- Air pushes this ring against a thin brake disc; springs push it back.
- Datum: the cylinder's floor. The piston runs between a 256 mm bore and a 145.88 mm hub, and rests on the floor when released.
- The disc, 228 mm outside, has its near face at 22.79 mm. It needs 0.55 mm of free room, then gives way 0.3 mm onto a fixed face that spans 200 to 230 mm.
- A flexible plate, its near face at 23.24 mm, keeps the piston from turning. It is attached at four places on a 243 mm circle over 1.6 mm washers.
- Twenty springs, 8 mm wide, 13.5 free, 15 N/mm, stand between those places on the same circle, on seats at 32.14 mm. They should give 900 N together.
- Air 6.9 bar, 8.3 at most: 27.7 kN and 440 N m on this face.
- 150 a year.

Height comes first: 22.79 less 0.55 makes the friction face 22.24 mm high. It spans 200 to 228 mm, where disc and fixed face overlap. Inside it the ring is set back 2 mm, so only this band touches. At 27.7 kN on 94 cm² it sees 2.9 MPa, which plain C45 bears.

Outside the disc the rim lies 0.6 mm lower, at 21.64. There the washers meet the flexible plate while it is flat, and the springs are squeezed by 3 mm: 20 × 45 = 900 N. Four M6 threads in the rim are blind, so no air escapes through them.

Each sealing diameter has a groove for a 3 mm O-ring, 4 wide and about 2.4 deep, near the air side. The ring is turned, and both diameters with their grooves are cut in one chucking. They must share an axis, because the play is only 0.12 mm on the diameter.

The part in build123d (millimetres):

```python
"""Brake piston.

z = 0 is the friction face, and z runs toward the cylinder's floor, which is at z = 22.24 when the piston rests on it.
Places ending in _U run the same way, but count from a point 161.76 before the friction face.
"""

from math import cos, radians, sin, tan
from build123d import *

BREAK = 0.5
DRILL_POINT = 118
WASHER_T = 1.6
BRAKE_U = 160
FLOOR_U = 184
PISTON_D, PISTON_BORE, DISC_D, DISC_T = 256, 146, 228, 0.91
DISC_GAP, BRAKE_STROKE = 0.3, 0.55  # the free disc's room to the fixed face and to the piston; as the machine warms, the disc may move toward the piston by 0.012 a kelvin
PISTON_U = BRAKE_U + DISC_GAP + DISC_T + BRAKE_STROKE
STRAPS = 4
STRAP_R = 121.5
STRAP_T = 0.76
CYLINDER_U = BRAKE_U + STRAP_T
RIM_U = CYLINDER_U + WASHER_T  # the piston's face outside the disc
GROOVE_W = 4
GROOVE_DEEP = 2.4
PAD_BORE = 200
PISTON_PLAY = 0.12
PISTON_RING_U = 179
PISTON_T = FLOOR_U - PISTON_U
PITCH = {3: 0.5, 4: 0.7, 5: 0.8, 6: 1, 8: 1.25, 10: 1.5, 12: 1.75, 16: 2, 24: 3}
FLIP = Rot(180, 0, 0)


def polar(r, angle):
    return r * cos(radians(angle)), r * sin(radians(angle))


def circle(d, count, z=0, start=0):
    return [Pos(*polar(d / 2, start + 360 * k / count), z) for k in range(count)]


def raised(places, by):
    return [p * Pos(0, 0, by) for p in places]


STRAP_HOLES = circle(2 * STRAP_R, STRAPS)
STRAP_THREADS = [p * FLIP for p in raised(STRAP_HOLES, RIM_U - PISTON_U)]


def turned(*points, mode=Mode.ADD):
    """A profile of (radius, z), revolved about z; a third number chamfers that corner."""
    with BuildSketch(Plane.XZ) as profile:
        Polygon(*(p[:2] for p in points), align=None)
        for r, z, size in (p for p in points if len(p) > 2 and p[2]):
            chamfer(profile.vertices().sort_by_distance((r, z))[0], size)
    revolve(profile.sketch, Axis.Z, mode=mode)


def ring(bore, outside, z0, z1, mode=Mode.ADD, edge=0):
    turned((bore / 2, z0, edge), (outside / 2, z0, edge), (outside / 2, z1, edge), (bore / 2, z1, edge), mode=mode)


def o_ring_groove(d, z, inside=False, width=GROOVE_W, deep=GROOVE_DEEP):
    ring(*((d - 1, d + 2 * deep) if inside else (d - 2 * deep, d + 1)), z - width / 2, z + width / 2, Mode.SUBTRACT)


def tap(places, size, depth, pitch=None):
    """A blind thread; the core hole goes two pitches further and ends in the drill's point."""
    pitch = pitch or PITCH[size]
    core, floor = round(size - pitch, 1) / 2, -depth - 2 * pitch
    with BuildPart() as hole:
        turned((0, 0), (size / 2, 0), (size / 2, -depth), (core, -depth - pitch / 2), (core, floor), (0, floor - core / tan(radians(DRILL_POINT / 2))))
    with Locations(*places):
        add(hole.part, mode=Mode.SUBTRACT)


inner, outer, pad, rim = PISTON_BORE / 2, (PISTON_D - PISTON_PLAY) / 2, PAD_BORE / 2, RIM_U - PISTON_U
with BuildPart() as piston:
    turned((inner, 2, BREAK), (pad - 2, 2), (pad, 0), (DISC_D / 2, 0), (DISC_D / 2 + rim, rim), (outer, rim, BREAK), (outer, PISTON_T, 0.8), (inner, PISTON_T, 0.8))
    o_ring_groove(PISTON_D, PISTON_RING_U - PISTON_U)
    o_ring_groove(PISTON_BORE, PISTON_RING_U - PISTON_U, inside=True)
    tap(STRAP_THREADS, 6, 9.5)

result = piston.part
```
